A handle's shaft must stop dead after a quarter turn, and the same parts must serve left and right hand doors. Your part goes on the shaft's 8 mm square, against a shoulder, with the cam clamped behind it.

It runs in a recess in the end of a fixed bush. The recess is 3.2 deep, with its floor level with the shoulder. Two opposite sectors, each 56 degrees wide, stand in it from radius 8.15 outward. The cam must not rub on them.

The part is already on the shaft when the handle is put through the door from the front, so it has to pass a hole with flats 20.1 apart. The stops take 7 N m. Greased, outdoors behind the door seal, 20,000 a year.

The geometry sets the angles. Between the 56 degree sectors there are 124 degrees free on each side; a 90 degree swing leaves 34 for each lug. Two opposite lugs share the load: 7 N m at about 9 mm radius is some 390 N each.

The lugs reach radius 10, so the part passes flats 20.1 apart. Its body has a radius of 7.9 and turns inside the sectors. At 3.8 mm thick it stands 0.6 proud of the recess, which keeps the cam off the bush.

The square hole is 8.1 with rounded corners, and at them 2.5 mm of wall is left. Because a square repeats every quarter turn, refitting the washer one step on reverses the swing.

The outline is the same all through, with no steps, which suits pressing from powder. I make it in sintered steel and blacken it.

The part in FreeCAD (millimetres):

```python
"""Stop washer. Its two lugs end the swing; set a quarter turn on, it serves a door of the other hand."""

import math
import FreeCAD as App
import Part
from FreeCAD import Vector

STOP_T = 3.8
STOP_R = 7.9
STOP_LUG_R = 10
STOP_SECTOR = 56
SWING = 90
SQUARE = 8


def polar(radius, angle):
    """A point at an angle in degrees about the origin."""
    a = math.radians(angle)
    return Vector(radius * math.cos(a), radius * math.sin(a), 0)


def upright_edges(shape):
    return [e for e in shape.Edges if abs(e.Vertexes[0].Z - e.Vertexes[-1].Z) > 0.01]


half_lug = (180 - STOP_SECTOR - SWING) / 2

# Each turn draws one lug and the round rim up to the next
plan = []
for middle in (-SWING / 2, 180 - SWING / 2):
    root_start = polar(STOP_R, middle - half_lug)
    tip_start = polar(STOP_LUG_R, middle - half_lug)
    tip_end = polar(STOP_LUG_R, middle + half_lug)
    root_end = polar(STOP_R, middle + half_lug)
    next_root = polar(STOP_R, middle + 180 - half_lug)
    plan += [
        Part.LineSegment(root_start, tip_start).toShape(),
        Part.Arc(tip_start, polar(STOP_LUG_R, middle), tip_end).toShape(),
        Part.LineSegment(tip_end, root_end).toShape(),
        Part.Arc(root_end, polar(STOP_R, middle + 90), next_root).toShape(),
    ]

side = SQUARE + 0.1
square = Part.makeBox(side, side, STOP_T, Vector(-side / 2, -side / 2, 0))
square = square.makeFillet(0.8, upright_edges(square))

washer = Part.Face(Part.Wire(plan)).extrude(Vector(0, 0, STOP_T))
washer = washer.makeFillet(0.3, upright_edges(washer)).cut(square)

result = washer
Part.show(result)
```
